Each joint of a folding rule turns on this part, which also ties the upper slat down against a leaf spring in the lower one with 54 N, rising to 83 N as the joint lifts 0.5 mm. With heights from the lower slat's underside, the neighbours on the axis are that slat, with a 6 mm counterbore up to 1.1 and a 4.3 mm hole above it; the spring, with a 3.2 mm hole and its underside at 1.95; two steel plates and the upper slat, all with 3.2 mm holes; and a washer of 5.4 mm outside and 2.5 mm inside diameter, lying from 6.0 to 6.4 in a 5.5 mm counterbore that opens at 6.7. The lower slat must stay on when it is prised, yet the spring must be free to go flat, 0.85 mm of travel; the next slats pass 0.7 mm away above and below, and rivets in line share that gap. The spring force must come out right without adjustment, 1.8 million times a year.

Since nobody adjusts the force, it has to come from lengths fixed in the part. A 4 mm neck bears on the spring, and a shoulder 4.05 mm higher stops the washer. The 2.3 mm tenon above is peened over the washer. At 3.4 mm wide the tail has 9.1 mm² of section against the shank's 7.1 mm², so a punch that pressed on all of it would shorten the soft shank too, and each 0.1 mm adds about 6 N to the spring force. The tail is therefore formed by orbital riveting: the tilted tool presses on only part of it at a time and needs about a fifth of the force, so that distance stays unless the force is set too high.

The part is cold-headed from C10C wire, soft enough to peen, and nickel-plated. Turning would waste more than half of a 5.5 mm bar.

The 3 mm shank runs in the 3.2 mm holes as the pivot. The 5.5 mm head cannot pass the 4.3 mm hole, so the lower slat stays on. It rests 0.95 mm below that ledge, or 0.70 mm once coated, which just lets the spring go flat.

Both ends are domed so that passing slats do not catch on an edge. The head stands 0.35 mm out and the tail 0.1 mm, together 0.45 mm of the 0.7 mm gap. Under the neck's rim the spring sees 83 N / 4.5 mm² = 18 MPa.

CAD program (FreeCAD, mm):

```python
"""Rivet. Stepped rivet as set, domed at both ends; the neck bears on the spring at z = 0."""

import math

import FreeCAD as App
import Part
from FreeCAD import Vector

THICK = 3
SEAT_DEPTH = 0.7
SHEET = 0.3  # each of the two steel plates
EMBOSS_H = 0.6
NEST = 0.1  # gap between the flats of the two plates, when new
SPRING_T = 0.8
BOW = 0.85  # in a joint that has caught; paint and plating take 0.15 of it
SHANK_D, TENON_D, NECK_D = 3, 2.3, 4  # the neck bears on the spring
HEAD_D, HEAD_H, HEAD_DOME = 5.5, 0.5, 0.2
HEAD_PROUD = 0.35
TAIL_D, TAIL_H, TAIL_DOME = 3.4, 0.4, 0.2
DIMPLE_D, DIMPLE_DEPTH = 1.4, 0.3
WASHER_T = 0.4
RISE = THICK + 2 * SHEET + NEST  # from slat to slat
CROWN_Z = THICK + EMBOSS_H - BOW - SPRING_T  # where the rivet's neck bears, in the lower slat
NECK_L = CROWN_Z + HEAD_PROUD - HEAD_H
SHANK_L = RISE + THICK - SEAT_DEPTH - CROWN_Z


def dome_radius(d, h):
    """Radius of the sphere whose cap is d across and h high."""
    return ((d / 2) ** 2 + h**2) / (2 * h)


def dome_drop(d, h):
    """Drop from the crown of that cap to its surface halfway out to the rim."""
    r = dome_radius(d, h)
    return r - math.sqrt(r**2 - (d / 4) ** 2)


foot, tail = -NECK_L - HEAD_H, SHANK_L + WASHER_T
top = tail + TAIL_H

head_arc = Part.Arc(
    Vector(0, 0, foot),
    Vector(HEAD_D / 4, 0, foot + dome_drop(HEAD_D, HEAD_DOME)),
    Vector(HEAD_D / 2, 0, foot + HEAD_DOME),
)
side = Part.makePolygon([
    Vector(HEAD_D / 2, 0, foot + HEAD_DOME),
    Vector(HEAD_D / 2, 0, -NECK_L),
    Vector(NECK_D / 2, 0, -NECK_L),
    Vector(NECK_D / 2, 0, 0),
    Vector(SHANK_D / 2, 0, 0),
    Vector(SHANK_D / 2, 0, SHANK_L),
    Vector(TENON_D / 2, 0, SHANK_L),
    Vector(TENON_D / 2, 0, tail),
    Vector(TAIL_D / 2, 0, tail),
    Vector(TAIL_D / 2, 0, top - TAIL_DOME),
])
tail_arc = Part.Arc(
    Vector(TAIL_D / 2, 0, top - TAIL_DOME),
    Vector(TAIL_D / 4, 0, top - dome_drop(TAIL_D, TAIL_DOME)),
    Vector(0, 0, top),
)
axis = Part.LineSegment(Vector(0, 0, top), Vector(0, 0, foot))
profile = Part.Wire([head_arc.toShape()] + side.Edges + [tail_arc.toShape(), axis.toShape()])
rivet = Part.Face(profile).revolve(Vector(0, 0, 0), Vector(0, 0, 1), 360)

dimple = Part.makeCone(0, DIMPLE_D / 2, DIMPLE_DEPTH, Vector(0, 0, top - DIMPLE_DEPTH))

result = rivet.cut(dimple)
Part.show(result)
```
